At the far end of a ball-screw slide, one plate has to support the screw's floating bearing (26 mm outside, 8 mm wide), two guide rods and a sample jaw that is pulled towards the carriage with 200 N, 27 mm above the screw's axis. From that axis and the base's end face: the base, 80 mm wide and 20 mm high, has four M5 threads at mid-height, 28 mm below, at 10 and 30 mm either side; the 12 mm rods lie 28 mm either side and 2 mm below, end 8 mm past the face and have M5 threads; the jaw bolts to the outside with four M5 screws, 16 mm either side, at 16 mm below and 10 mm above, and is hollowed 9 mm wide and 5.5 mm deep over each rod, and 27 mm wide and 4.5 mm deep over the bearing. The carriage stops against this plate, with up to 2,000 N if the motor stalls there, while its 21 mm bushes stand 3.5 mm ahead of it, and its top plate passes over at 17 mm above the axis; 50 a year.

The carriage's overhanging top limits the height, so the plate ends 16 mm above the axis and clears it by 1 mm. That makes it 80 x 54 mm, milled from 10 mm 6061-T6 and black anodised.

Each rod position is stepped. A 21.6 mm pocket, 4 mm deep, lets the bush in, so the carriage block lands on the plate and not on its bushes. Behind it a 12 mm seat holds the last 4 mm of rod, and a 2 mm web carries the rod screw's head outside.

The 26 mm bearing bore goes straight through, without a shoulder, so the bearing can float. Bore and rod seats are cut in one setting.

The jaw's pull tips the plate about the base's top edge with 200 x 45 = 9,000 N mm. The four base screws, 10 mm lower, see about 225 N each. The jaw's own M5 threads run through the full thickness.

A stalled carriage loads the plate more: it pushes outwards with 2,000 N, 38 mm above the base's lower edge, so 76,000 N mm. The two rod screws, 36 mm above that edge, hold this with about 1,060 N each, even without the base screws. Under an 8.5 mm head the 2 mm web then sees about 20 N/mm2 in shear, which 6061-T6 bears easily.

The model, in build123d:

```python
"""End plate."""

from build123d import *

UP = (Align.CENTER, Align.CENTER, Align.MIN)
DOWN = (Align.CENTER, Align.CENTER, Align.MAX)
CLEARANCE = {2.5: 2.9, 3: 3.4, 4: 4.5, 5: 5.5, 6: 6.6}
COUNTERBORE = {2.5: 5, 3: 6, 4: 7.5, 5: 9}
LEAD_IN = 0.5
WIDTH = 80
AXIS_H = 38
PLATE_T = 10
BASE_H = 20
CELL = 20
CELLS = [(k - 1.5) * CELL for k in range(4)]
BASE_HOLES = [(x, BASE_H / 2 - AXIS_H) for x in CELLS]
M5_HEAD_DEPTH = 5.5
ROD_D = 12
END_SEAT = 8
RODS = [(-28, -2), (28, -2)]
END_PLATE_H = 54
FLOATING = (10, 26, 8, 15.1)  # 6000 deep groove bearing
JAW_HOLES = [(x, y) for y in (-16, 10) for x in (-16, 16)]
BLOCK_L = 50
BUSH_D, BUSH_L = 21, 57  # LM12LUU: its two ball rows take the sample's tipping moment
BUSH_AT = (BLOCK_L - BUSH_L) / 2
BUSH_ROOM = (BUSH_D + 0.6, 0.5 - BUSH_AT)  # in the end plate


def facing(way, points):
    """Hole mouths at the points, on a face that looks that way."""
    return Locations(*[Plane(origin=point, z_dir=way).location for point in points])


def on_top(points, z):
    return facing((0, 0, 1), [(x, y, z) for x, y in points])


def underneath(points):
    return facing((0, 0, -1), [(x, y, 0) for x, y in points])


def bore(d, depth):
    Cylinder(d / 2, depth, align=DOWN, mode=Mode.SUBTRACT)


def seat(d, depth):
    bore(d, depth)
    Cone(d / 2, d / 2 + LEAD_IN, LEAD_IN, align=DOWN, mode=Mode.SUBTRACT)


def counterbored(m, head_depth, depth):
    bore(CLEARANCE[m], depth)
    bore(COUNTERBORE[m], head_depth)


with BuildPart() as plate:
    with Locations((0, END_PLATE_H / 2 - AXIS_H)):
        Box(WIDTH, END_PLATE_H, PLATE_T, align=UP)
    with underneath([(0, 0)]):
        seat(FLOATING[1], PLATE_T)
    with underneath(RODS):
        bore(*BUSH_ROOM)
        bore(CLEARANCE[5], PLATE_T)
    with facing((0, 0, -1), [(x, y, BUSH_ROOM[1]) for x, y in RODS]):
        seat(ROD_D, END_SEAT - BUSH_ROOM[1])
    with on_top(BASE_HOLES, PLATE_T):
        counterbored(5, M5_HEAD_DEPTH, PLATE_T)
    with on_top(JAW_HOLES, PLATE_T):
        bore(5, PLATE_T)

result = plate.part
```
